Job: keep a service robot's battery down and centred on its chassis, even if the robot is knocked over, yet let the pack slide out lengthwise for exchange.

- Pack: 160 mm wide, 105 mm high, 210 mm long, 4.9 kg. It stands on runners 4 mm above the chassis plate, which is the datum. This part's middle lies 40 mm behind the pack's.
- A stop on the plate at each end keeps the pack from sliding. For exchange the rear one comes off, and the pack leaves through a hatch behind it.
- Foam pads, 56 × 30 mm and 5 mm thick, go between this part and the pack on top and both sides. They work squeezed to 3.5 mm.
- Overhead, a steel tray lies 117 mm above the plate.
- To each side, 135 mm from the pack's middle, a wheel carrier moves up and down.
- The chassis plate is 6 mm aluminium and can be tapped.
- Load: 150 N upward, about three times the pack's weight.
- Indoors, dry. 300 a year.

A bridge over the pack holds it on three sides and leaves both ends open, so the battery slides out with the strap in place. One strip of 2 mm stainless steel, laser-cut and bent four times, needs no welding or paint.

The squeezed pads set the inside: 160 + 2 × 3.5 = 167 mm wide, and 4 + 105 + 3.5 = 112.5 mm high. With the sheet the top lies at 114.5 mm, which leaves 2.5 mm under the tray. The strip is 60 mm wide, enough for the pads.

The strap stands 40 mm behind the pack's middle, so a pack that lifts levers on its rear lower edge, 65 mm behind the strap, and loads it with 150 × 105 / 65 = 242 N. As a simple beam with that in its middle, the top would see 242 × 167 / 4 = 10,100 N mm. Its section modulus is 40 mm³, so the stress would be 253 N/mm², above the yield of 304, about 205 N/mm². But top and legs are one frame, 112 mm high. Even if its feet are taken as hinged, the corners carry 1.5 / (3 + 2 × 112 / 167) = 35% of that moment. The middle keeps 6,600 N mm, or 165 N/mm², which is below the yield.

Feet 22 mm long turn outward, each with two 5.5 mm holes for M5 screws, where a driver reaches them from above before the tray goes on. They end 107.5 mm from the middle, well short of the wheel carriers.

CAD program (build123d, mm):

```python
"""Battery strap. A bridge that the battery slides under, out through the hatch once the rear stop is off."""

import math
from build123d import *

def corners(x, y, at=(0, 0)):
    return [(at[0] + i * x, at[1] + k * y) for i in SIDES for k in SIDES]


CLEAR = {3: 3.4, 4: 4.5, 5: 5.5, 6: 6.6, 8: 9}  # ISO 273 medium
SIDES = (1, -1)  # the robot's left, then its right
PAD_T = 5
PAD_SQUEEZE = 1.5
BATTERY = (160, 210, 105)
BATTERY_ROOM = PAD_T - PAD_SQUEEZE
STRAP_T = 2
STRAP_W = 60
STRAP_FOOT = 22
RUNNER = (20, 4)
STRAP_HALF = BATTERY[0] / 2 + BATTERY_ROOM + STRAP_T
STRAP_HOLES = corners(STRAP_HALF + 13, 18)


def bent(points, t, width, radius=None):
    """Sheet t thick along the square-cornered middle line points (x, z), width along y; the bends have the inside radius, or t."""
    path = [Vector(*p) for p in points]
    normals = [(b - a).normalized().cross(Vector(0, 0, 1)) for a, b in zip(path, path[1:])]
    outs = [normals[0], *(a + b for a, b in zip(normals, normals[1:])), normals[-1]]
    with BuildPart() as strip:
        with BuildSketch(Plane.XZ) as profile:
            with BuildLine():
                Polyline(*[p + o * (t / 2) for p, o in zip(path, outs)], *[p - o * (t / 2) for p, o in zip(path, outs)][::-1], close=True)
            make_face()
            for k in range(1, len(path) - 1):
                outer = math.copysign(t / 2, normals[k - 1].cross(normals[k]).Z)
                fillet(profile.vertices().sort_by_distance(path[k] + outs[k] * outer)[0], (radius or t) + t)
                fillet(profile.vertices().sort_by_distance(path[k] - outs[k] * outer)[0], radius or t)
        extrude(amount=width / 2, both=True)
    return strip.part


def hat(half, high, foot, t, width):
    """A top-hat section: half and high to its outside."""
    x, z = half - t / 2, high - t / 2
    return bent([(-half - foot, t / 2), (-x, t / 2), (-x, z), (x, z), (x, t / 2), (half + foot, t / 2)], t, width)


with BuildPart() as strap:
    add(hat(STRAP_HALF, RUNNER[1] + BATTERY[2] + BATTERY_ROOM + STRAP_T, STRAP_FOOT, STRAP_T, STRAP_W))
    with Locations(STRAP_HOLES):
        Hole(CLEAR[5] / 2)

result = strap.part
```
